In a balancing arm, two short links straddle the upper arm and hinge on it. This is the hinge's pin.

- The links are 8 mm thick with reamed 20 mm holes; their outer faces are 76 mm apart.
- Between them, two drawn-cup needle bearings HK2016 (20 mm bore, 16 mm long) run directly on the pin. Their middles lie 19.5 mm either side of the centre.
- A 28 mm washer and an M8 x 20 screw at each end keep the pin in. They must not squeeze the links together.
- Load: up to 5 kN across the pin, from the arm into the two links, while the hinge rocks to and fro for two shifts a day.
- 200 a year, one per machine.

The needles roll on the pin itself, so its surface has to be as hard as a bearing race. I take 16MnCr5, face and tap it, coat the threads with stop-off paste, case-harden it and grind it centreless to 19.98 mm. That leaves 0.02 mm in the links' holes. Without the paste the M8 threads would harden right through and turn brittle.

It is 76.6 mm long, 0.6 mm more than the stack. The washers tighten against the pin's ends and leave the links free.

Each bearing passes 2.5 kN to the link beside it over a lever of 34 - 19.5 = 14.5 mm, which is 36 N m. The M8 hole reaches into that zone, but takes only 3% off the section's strength, so the stress is about 47 MPa. The threads are 20 mm deep, and 1 mm chamfers lead the pin through the needles.

The model, in OpenSCAD:

```openscad
// Link pin.

$fn = 96;

PIN = 20;
PIN_FIT = 0.02;
PIN_PLAY = 0.6;
PIN_TAP = 20;
ROOT_IN = 30;
LINK_T = 8;

eps = 0.01;

// Tapped hole down from z = 0, with the tap drill running on below the thread.
module blind_tap(diameter, pitch, depth) {
    core = (diameter - pitch) / 2;
    drill = depth + 3 * pitch;
    rotate_extrude()
        polygon([
            [0, eps],
            [0, -drill - 0.6 * core],
            [core, -drill],
            [core, -depth],
            [diameter / 2, -depth],
            [diameter / 2, eps]
        ]);
}

// Round bar with chamfered ends.
module bar(diameter, length, edge) {
    r = diameter / 2;
    rotate_extrude()
        polygon([
            [0, 0],
            [r - edge, 0],
            [r, edge],
            [r, length - edge],
            [r - edge, length],
            [0, length]
        ]);
}

// Round bar with M8 in both ends.
module tapped_bar(diameter, length) {
    difference() {
        bar(diameter, length, 1);
        translate([0, 0, length]) blind_tap(8, 1.25, PIN_TAP);
        rotate([180, 0, 0]) blind_tap(8, 1.25, PIN_TAP);
    }
}

stack = 2 * (ROOT_IN + LINK_T);

tapped_bar(PIN - PIN_FIT, stack + PIN_PLAY);
```
